A thin ASA hatch on a drone's back is held down only along its centre line. Its side edges would lift off their seal. This cross member, at x 320, keeps them down.

Requirements, with y from the centre line and z up from the ground:

- The hatch's inside lies at z 347 in the middle, z 344 at y ±50 and z 342 from y ±75 to ±96, in a smooth curve that flattens towards the edges.
- A frame under the hatch has its inner faces at y ±96; the member is bonded to both.
- A lengthwise spine, 2.5 mm thick, stands on the centre line from z 304 up to the hatch. It has a slot 2.7 mm wide from its top down to z 332, and the two must cross there.
- Nothing may hang below z 304, where the payload box begins its way out.
- Suction of 1.8 kPa on a strip 93 mm long, and 0.04 N/mm from the seal at each edge, bend it by 1.3 N m at the spine.
- It must grow with the hatch in the sun.
- 40 a year.

Bending is greatest at the spine and falls towards the edges, so the bow is 30 mm deep in the middle and 10 mm at its ends. Its lower edge is a smooth curve between these depths and stays at z 317 or higher, clear of the box.

It is laser-cut from 2.5 mm ASA, the hatch's own material, so heat does not warp the joint. The top edge follows the hatch and is cemented to it.

A slot 2.7 mm wide opens downwards on the centre line and drops over the spine's slot. It reaches up to z 332.3, which leaves a little play in height for the cement. About 14.7 mm of bow remains above it. There the section modulus is 2.5 × 14.7² / 6 = 90 mm³, and 1.3 N m gives 14 MPa, against about 40 MPa for ASA.

At 191.8 mm long it leaves a bond line of 0.08 mm at each side of the frame.

The model, in OpenSCAD:

```openscad
// Front hatch bow, drawn lying flat: x here is the brief's y, y here is its z, and the thickness lies evenly about z = 0, which is the brief's x 320.

$fn = 96;

RIB_T = 2.5;
GLUE = 0.08;  // bond line
SLIP = 0.4;  // play where cut, formed or printed pieces slide together

// leading edge, carried on to the centre line
LE_X = 91;
LE_Z = 316;
LE_SWEEP = 26;
LE_RISE = 2.2;

// trailing edge
TE_X = 679;
TE_Z = 256;
TE_SWEEP = 13.4;
TE_RISE = 3.8;

// per cent of the chord, and its fall in a metre of span
THICK_ROOT = 10.7;
THICK_FALL = 2;

ROOT_CAMBER = [0.1, 0.85];
WING_CAMBER = [0.22, 0.55];
CAMBER_BLEND = 240;
NOSE_BLEND = [25, -14, 70, -22, 95];  // apex radius; shift in x and its width; shift in z and its width
TAIL_BLEND = [40, 40, 85, 25, 62];

// the fuselage's back above the wing
HUMP = 23;
HUMP_HALF = 235;

HATCH_HALF = 105;
SPINE_Z = 304;
BOW_X = 320;
BOW_H = [30, 10];
LID_FRAME = 3;
LID_PLAY = 1;
LEDGE = 5;

function steps(a, b, count) = [for (k = [0:count]) a + (b - a) * k / count];

// x, z of a wing edge at span y
function wing_edge(y, x, z, sweep, rise, blend) =
    let (run = norm([y, blend[0]]))
    [
        x + run * tan(sweep) + blend[1] * exp(-pow(y / blend[2], 2)),
        z + run * tan(rise) + blend[3] * exp(-pow(y / blend[4], 2))
    ];

function leading_edge(y) = wing_edge(y, LE_X, LE_Z, LE_SWEEP, LE_RISE, NOSE_BLEND);
function trailing_edge(y) = wing_edge(y, TE_X, TE_Z, TE_SWEEP, TE_RISE, TAIL_BLEND);

// Half thickness (0 to 1) at u chords from the nose
function airfoil(u) = 2.8 * sqrt(u) * (1 - u) * (1 - 0.23 * u);

function camber_line(u, c) = c[0] * u * (1 - u) * (c[1] - u);

// Height of the camber line over the chord, in chords.
function camber(y, u) =
    let (root = camber_line(u, ROOT_CAMBER), wing = camber_line(u, WING_CAMBER))
    wing + (root - wing) * exp(-pow(y / CAMBER_BLEND, 4));

function half_thickness(y, chord) = chord * (THICK_ROOT - THICK_FALL * abs(y) / 1000) / 200;

// z on the inside of the upper skin over x, y
function mould(x, y) =
    let (
        le = leading_edge(y),
        te = trailing_edge(y),
        chord = te[0] - le[0],
        u = min(max((x - le[0]) / chord, 0), 1),
        // the apex runs into the pod's nose, and the back rises towards the tail cone
        half = airfoil(u) * half_thickness(y, chord)
            * (1 - 0.75 * exp(-pow(y / 60, 2) - u / 0.05))
            + HUMP * pow(u, 1.7) * (1 - u) / 0.17 * exp(-pow(y / (0.6 * HUMP_HALF), 2))
    )
    le[1] + u * (te[1] - le[1]) + camber(y, u) * chord + half + GLUE / 2;

// Height of the upper skin over x, y, lifted square to the skin.
function wing_z(x, y, lift = 0) =
    let (z = mould(x, y))
    z + lift * norm([1, (mould(x + 0.01, y) - z) * 100, (mould(x, y + 0.01) - z) * 100]);

FRAME_IN = -LEDGE - LID_PLAY - LID_FRAME;
BOW_HALF = HATCH_HALF + FRAME_IN - GLUE;

function bow_depth(x) = min(BOW_H[0], floor(wing_z(x, 0) - SPINE_Z));

function top(x, a) = min([for (w = [-RIB_T / 2, RIB_T / 2]) wing_z(x + w, a, -GLUE)]);

// Stiffens the hatch against its gasket and the suction over the wing.
module hatch_bow(x) {
    end = wing_z(x, BOW_HALF) - BOW_H[1];
    middle = wing_z(x, 0) - bow_depth(x);
    lap = wing_z(x, 0) - bow_depth(x) / 2 + SLIP / 2;

    linear_extrude(height = RIB_T, center = true)
        difference() {
            polygon(concat(
                [for (a = steps(-BOW_HALF, BOW_HALF, $fn)) [a, middle + (end - middle) * pow(a / BOW_HALF, 2)]],
                [for (a = steps(BOW_HALF, -BOW_HALF, $fn)) [a, top(x, a)]]
            ));
            translate([-(RIB_T + 0.2) / 2, lap - BOW_H[0]])
                square([RIB_T + 0.2, BOW_H[0]]);
        }
}

hatch_bow(BOW_X);
```
